Between a robot's shoulders and its turning neck, a cover must close the top of the torso against dust and fingers. In mm: x from the middle, y rearward, z from the floor.

- Neck: 80 across, upright up to z 872, centred at x 0, y 93.5; its lower edge is at z 838. Above z 872 it bends forward, its middle line on a radius of 60. It turns 60° each way and must never rub.
- Torso: leaves a bib-shaped opening, about 125 wide at the top and lowest in front and behind, at z 807. Wanted gap: 0.8.
- The skin continues the torso's crown: half width 103, front y 24 and back y 179 at z 815; 81, 55 and 170 at z 850.
- Support: two pillars at x ±50, y 80, ending at z 825, each with an M3 stud 6 long pointing up. They can shift about 0.5 sideways before they are tightened from below.
- The head's loads bypass this part; it carries only itself.

Needed: 1,000 a year, with no fastener in view.

With no load but its own weight, the collar is a matter of fit and looks: moulded ABS, 3 mm thick, following the torso's crown.

The neck's opening is 81.6 mm across at z 838 and widens upward by 0.5° a side for the mould. That leaves at least 0.8 mm round the neck's upright part. Behind, the collar rises past z 872, where the neck bends forward: at 60° of turn the neck's side comes within about 0.6 mm of the opening's edge, near z 883, and still clears it. The pillars' sideways play is used to centre the collar on the neck before they are tightened, so the gap need not also absorb the frame's tolerances.

Two posts, 7.2 mm across at their ends, come down to z 825. Each takes a heat-set M3 insert, because the studs need a metal thread. Above the insert the post is cored on, which keeps the plastic thin under the visible skin.

The outer edge follows the torso's opening 0.8 mm inside it. All fixing is from below, so the top stays plain.

The model, in CadQuery:

```python
"""Collar."""

import math
import cadquery as cq

TORSO = ((420, 62, -57, 14, 80, 2.1, 2.1), (470, 87, -80, 23, 111, 2.1, 2.2), (530, 106, -89, 37, 141, 2.2, 2.2), (600, 120, -78, 57, 167, 2.2, 2.15),
         (680, 126, -53, 82, 183, 2.2, 2.1), (760, 120, -14, 107, 186, 2.2, 2.1), (815, 103, 24, 123, 179, 2.2, 2.1), (850, 81, 55, 132, 170, 2.2, 2.1),
         (872, 58, 81, 136, 162, 2.1, 2.1), (885, 36, 102, 138, 154, 2, 2), (892, 15, 122, 138, 146, 2, 2))
COLLAR_LEVELS = (798, 816, 832, 847, 860, 871, 880, 887, 892)
FRONT, REAR = -1, 1
WALL = 3
LEAN = math.tan(math.radians(1.5))  # draft of the torso's front and rear halves, from the seam between them
PIN_DRAFT = 0.75
SEAM = 0.8  # gap that shows between two shells
BIB = ((0, 807), (21, 811), (32, 816), (41, 823), (49, 832), (55, 842), (59, 854), (62, 869), (65, 900))  # the collar's edge: x, z
PAN_Y = 93.5
NECK_R, NECK_LOW, NECK_PLAY = 40, 838, 1
COLLAR_POSTS, COLLAR_POST_Z = [(-50, 80), (50, 80)], 825


def row_at(rows, z):
    """The row at any height, on smooth curves through the given ones."""
    steps = [b[0] - a[0] for a, b in zip(rows, rows[1:])]
    k = min(max(sum(r[0] <= z for r in rows) - 1, 0), len(rows) - 2)
    t, h, row = (z - rows[k][0]) / steps[k], steps[k], []
    for column in list(zip(*rows))[1:]:
        rates = [(b - a) / s for a, b, s in zip(column, column[1:], steps)]
        inner = [(p * j + q * i) / (i + j) for p, q, i, j in zip(rates, rates[1:], steps, steps[1:])]
        slopes = [2 * rates[0] - inner[0], *inner, 2 * rates[-1] - inner[-1]]
        row.append((1 + 2 * t) * (1 - t) ** 2 * column[k] + t * (1 - t) ** 2 * h * slopes[k] + t * t * (3 - 2 * t) * column[k + 1] + t * t * (t - 1) * h * slopes[k + 1])
    return row


def half_row(rows, z, side, inset=0):
    """Half width, seam, depth and fullness of the front or rear half, inset deep under the skin."""
    _, _, seam, _, *full = row_at(rows, z)
    near = [(row_at(rows, z + inset * math.sin(a)), inset * math.cos(a)) for a in (map(math.radians, range(-75, 76, 5)) if inset else [0])]
    half = min(r[0] - off for r, off in near)
    depth = min(side * (r[2 + side] - seam) - off for r, off in near)
    return half, seam, depth, full[side > 0]


def oval(half, seam, depth, full, side, z):
    """Half an oval, from +x round to -x at the front and from -x back to +x at the rear."""
    fine = [(half, 0)]
    for k in range(1, 241):
        c, s = math.cos(k * math.pi / 480), math.sin(k * math.pi / 480)
        r = (abs(c) ** full + s ** full) ** (-1 / full)
        if depth * r * s > 0.1:
            fine.append(((half - LEAN * depth * r * s) * r * c, depth * r * s))
    fine = [cq.Vector(-side * x, seam + side * at, z) for x, at in fine]
    run = [0]
    for a, b in zip(fine, fine[1:]):
        run.append(run[-1] + (b - a).Length)
    first = []
    for k in range(12):
        s = run[-1] * k / 12
        i = sum(r <= s for r in run) - 1
        first.append(fine[i] + (fine[i + 1] - fine[i]) * ((s - run[i]) / (run[i + 1] - run[i])))
    way = (fine[1] - fine[0]).normalized() * (run[-1] / 12)
    points = [*first, fine[-1], *(cq.Vector(-p.x, p.y, z) for p in first[::-1])]
    return cq.Edge.makeSpline(points, tangents=[way, cq.Vector(way.x, -way.y, 0)], parameters=list(range(25)), scale=False)


def whole_body(cuts):
    """A solid through whole ovals, each given by its height and its front and rear half."""
    wires = [cq.Wire.assembleEdges([oval(*front, FRONT, z), oval(*rear, REAR, z)]) for z, front, rear in cuts]
    return cq.Workplane(obj=cq.Solid.makeLoft(wires))


def cone(at, way, d, length, draft=PIN_DRAFT):
    """A drafted pin, d across at its tip, growing along way."""
    top = d / 2 + length * math.tan(math.radians(draft))
    return cq.Workplane(obj=cq.Solid.makeCone(d / 2, top, length, cq.Vector(*at), cq.Vector(*way)))


def bib_cutter(grow=0):
    """A cutter with a rounded bottom through the mirrored points, open toward the last one, and wider by grow."""
    curve = cq.Edge.makeSpline([cq.Vector(x, z, 0) for x, z in [*((-x, z) for x, z in BIB[:0:-1]), *BIB]])
    points = [curve.positionAt(k / 20) + curve.tangentAt(k / 20).cross(cq.Vector(0, 0, grow)) for k in range(21)]
    return cq.Workplane("XZ", origin=(0, -50, 0)).spline([(p.x, p.y) for p in points]).close().extrude(-300)


def crown(inset):
    """The top of the torso, inset deep under the skin."""
    levels = [z - inset * ((z - COLLAR_LEVELS[0]) / (COLLAR_LEVELS[-1] - COLLAR_LEVELS[0])) ** 3 for z in COLLAR_LEVELS]
    return whole_body([(z, half_row(TORSO, z, FRONT, inset), half_row(TORSO, z, REAR, inset)) for z in levels])


collar = crown(0).cut(crown(WALL)).intersect(bib_cutter(-SEAM / 4))

# posts, as far as they lie inside the body
post_limit = crown(WALL / 2)
for x, y in COLLAR_POSTS:
    collar = collar.union(cone((x, y, COLLAR_POST_Z), (0, 0, 1), 7.2, 50).intersect(post_limit))
for x, y in COLLAR_POSTS:
    collar = collar.cut(cone((x, y, COLLAR_POST_Z + 26), (0, 0, -1), 3.3, 22, 0.6))
collar = collar.cut(cq.Workplane("XY", origin=(0, 0, COLLAR_POST_Z)).pushPoints(COLLAR_POSTS).circle(4 / 2).extrude(6))  # for heat-set inserts M3
collar = collar.cut(cone((0, PAN_Y, NECK_LOW), (0, 0, 1), 2 * (NECK_R + NECK_PLAY) - 0.4, 70, 0.5))

result = collar
```
